Please close the underside of a control bay. Measure x from the bay's middle and y from the front of the frame.

The floor lies on steel tubes, all level on top: one across the front (y 2 to 62), one across the rear (y 948 to 1,008) and one from front to rear in the middle, 60 wide. Side walls stand at x ±513.5. A steel pad ends at y 17 in front, and sealing strips begin at y 1,003 behind.

A plate with about 16 kg of control gear is screwed down with M5 at y 665, x ±110 and ±320; nobody can hold a nut below. Three M16 cable glands pass at (185, 90) and (±420, 505). Dust and splashes from below must stay out. One per station, 100 a year.

A flat sheet does this job: DC01 steel, 2 mm, laser-cut with all its holes in one pass, then welded to tubes and walls and coated with the frame. The welded edge closes the bay without a gasket.

It measures 1,025 × 984 mm, 2 mm less each way than the space between walls, pad and strips. A sheet of the full 1,027 × 986 mm would have no play: a welded frame that comes out half a millimetre narrow wouldn't let it in. The edge weld bridges the 1 mm on each side.

The middle tube halves the span to about 483 mm. Half the gear's weight, 80 N, on such a field with held edges sags 0.007 × 80 × 483² / 154,000 = 0.8 mm, so no ribs are needed.

Four 6.4 mm holes take M5 clinch nuts pressed in from below, so the control plate is screwed down from above. Three 16.4 mm holes pass the glands' M16 threads.

The part in CadQuery (millimetres):

```python
"""Floor."""

import cadquery as cq


def both(*points):
    return [(side * u, v) for u, v in points for side in (1, -1)]


WIDTH = 1270
DEPTH = 1010
TOWER = 130
SHEET = 2
TUBE = 60
LINER_T = 10
INSIDE = WIDTH / 2 - TOWER
POST_X = INSIDE + LINER_T + TUBE / 2
CROSS_L = 2 * POST_X - TUBE
WALL_T = 1.5
PAD_T = 15
STRIP_T = 5
BACK_Y = 700
BACK_FOOT = 50
BACK_XS = (-320, -110, 110, 320)
FLOOR_GLANDS = [(185, 90), *both((420, DEPTH / 2))]
FLOOR_PLAY = 1  # on each side, for the welded frame's tolerance; the edge weld bridges it


def plate(width, height, thickness, holes=(), radius=2, at=(0, 0)):
    """A flat rectangle with its middle at at. holes: (diameter, points)."""
    part = (
        cq.Workplane("XY")
        .center(*at)
        .box(width, height, thickness, centered=(True, True, False))
        .edges("|Z")
        .fillet(radius)
    )
    for diameter, points in holes:
        part = part.faces(">Z").workplane(origin=(0, 0, 0)).pushPoints(points).hole(diameter)
    return part


low, high = SHEET + PAD_T + FLOOR_PLAY, DEPTH - SHEET - STRIP_T - FLOOR_PLAY

result = plate(
    CROSS_L - 2 * (WALL_T + FLOOR_PLAY),
    high - low,
    SHEET,
    [(6.4, [(x, BACK_Y - BACK_FOOT + 15) for x in BACK_XS]), (16.4, FLOOR_GLANDS)],
    1,
    (0, (low + high) / 2),
)
```
